Two axes of a machine have a small belt reducer in the open, and sleeves and hands brush past it. Cover it; a full finger guard isn't asked for. A fitter should still see the belt and its pulleys with the cover on.

Datum: the large pulley's axis and the back of the mounting plate. The plate is 58 wide and 8 thick, from -28 to +98 along the line of the pulleys. Both long edges have M3 threads at 0 and 66.3, 4 mm up. The large pulley is 54 mm across its flanges, with a 22 mm hub that ends 34.4 mm up. The small one, at 66.3, is 28 mm across and ends 27.4 mm up. The belt runs between 10.5 and 25.5 mm up. The machine shakes, and glue mist settles on it. 200 a year.

A channel folded from one sheet slips over the plate and is held through its two walls, so it needs no welding and no feet. I use 1.5 mm DC01, laser-cut, folded and powder-coated against the mist.

Inside it is 58.4 mm wide, to slip over the plate's edges, which leaves about 2 mm beside the large pulley's flanges. At the plate's own 58 mm there is no play: about 0.08 mm of powder on each wall makes it some 0.2 mm too narrow to slip on. The extra 0.4 mm leaves some 0.2 mm of play over the powder, and the screws draw the walls in. Two 3.4 mm holes in each wall meet the M3 threads. It runs from -35 to +91, past both pulleys, and its ends stay open.

The roof's outer face is 35.5 mm up and its underside 34 mm, so the hub would run 0.4 mm into it. A 26 mm hole over it gives 2 mm all round and keeps the cover low. A lens-shaped window in each wall shows the belt, and a 19 mm hole shows the small pulley. The roof also has two slots and a row of small holes. The walls' lower edge rises 8 mm at the large pulley's end.

The part in OpenSCAD (millimetres):

```openscad
// Belt cover.

$fn = 96;

eps = 0.01;
CLEAR_3 = 3.4;
REDUCER_C = 66.28;  // set by the 255 mm belt
MOTOR_PLATE_W = 58;
MOTOR_PLATE_T = 8;
COVER_X = [-35, 91];
COVER_H = 35.5;
COVER_T = 1.5;
COVER_R = 6;
COVER_PLAY = 0.4;  // over the plate's width, before powder coating

x0 = COVER_X[0];
x1 = COVER_X[1];
side = (MOTOR_PLATE_W + COVER_PLAY) / 2 + COVER_T;

function spot(c) = [c[0], c[1]];
function unit(v) = v / norm(v);

// The points of an arc of radius r at the corner here, between the directions a and b
function arc(here, a, b, r, steps = $fn / 4) =
    let (
        half = acos(a * b) / 2,
        inward = unit(a + b),
        centre = here + inward * r / sin(half),
        middle = atan2(-inward[1], -inward[0]),
        turn = sign(a[1] * b[0] - a[0] * b[1]),
        sweep = turn * (180 - 2 * half)
    )
    [for (i = [0 : steps])
        let (angle = middle + sweep * (i / steps - 0.5))
        centre + r * [cos(angle), sin(angle)]];

// A face through corners [x, y] or [x, y, radius]
module outline(corners) {
    n = len(corners);
    polygon([
        for (k = [0 : n - 1])
            let (
                here = spot(corners[k]),
                a = unit(spot(corners[(k + n - 1) % n]) - here),
                b = unit(spot(corners[(k + 1) % n]) - here)
            )
            each len(corners[k]) > 2 ? arc(here, a, b, corners[k][2]) : [here]
    ]);
}

// The section of the folded sheet, open at the bottom
module folded() {
    inner = side - COVER_T;
    top = COVER_H - COVER_T;
    outline([
        [side, -1], [side, COVER_H, COVER_R + COVER_T],
        [-side, COVER_H, COVER_R + COVER_T], [-side, -1],
        [-inner, -1], [-inner, top, COVER_R],
        [inner, top, COVER_R], [inner, -1]
    ]);
}

module skirt() {
    outline([
        [x0, COVER_H + 1], [x0, 8, 8], [-18, 8, 8],
        [-10, 0, 8], [x1, 0, 10], [x1, COVER_H + 1]
    ]);
}

module window() {
    outline([
        [-6, 14.5, 1], [REDUCER_C / 2, 6, 120],
        [REDUCER_C + 6, 14.5, 1], [REDUCER_C / 2, 23, 120]
    ]);
}

// Extrudes a side view across the whole cover
module across() {
    rotate([90, 0, 0])
        linear_extrude(2 * (side + 1), center = true)
            children();
}

module slot(length, width) {
    hull()
        for (s = [-1, 1])
            translate([s * (length - width) / 2, 0])
                circle(d = width);
}

module top_openings() {
    circle(13);
    translate([REDUCER_C, 0])
        circle(9.5);
    for (y = [-9, 9])
        translate([36, y])
            slot(32, 4);
    for (i = [-3 : 3])
        translate([35 + i * 5.3, 0])
            circle(1.4);
}

module cover() {
    difference() {
        intersection() {
            translate([x0 - 1, 0, 0])
                rotate([90, 0, 90])
                    linear_extrude(x1 - x0 + 2)
                        folded();
            across() skirt();
        }
        across() window();
        translate([0, 0, COVER_H - COVER_T - eps])
            linear_extrude(COVER_T + 2 * eps)
                top_openings();
        for (x = [0, REDUCER_C])
            translate([x, 0, MOTOR_PLATE_T / 2])
                rotate([90, 0, 0])
                    cylinder(d = CLEAR_3, h = 2 * (side + eps), center = true);
    }
}

cover();
```
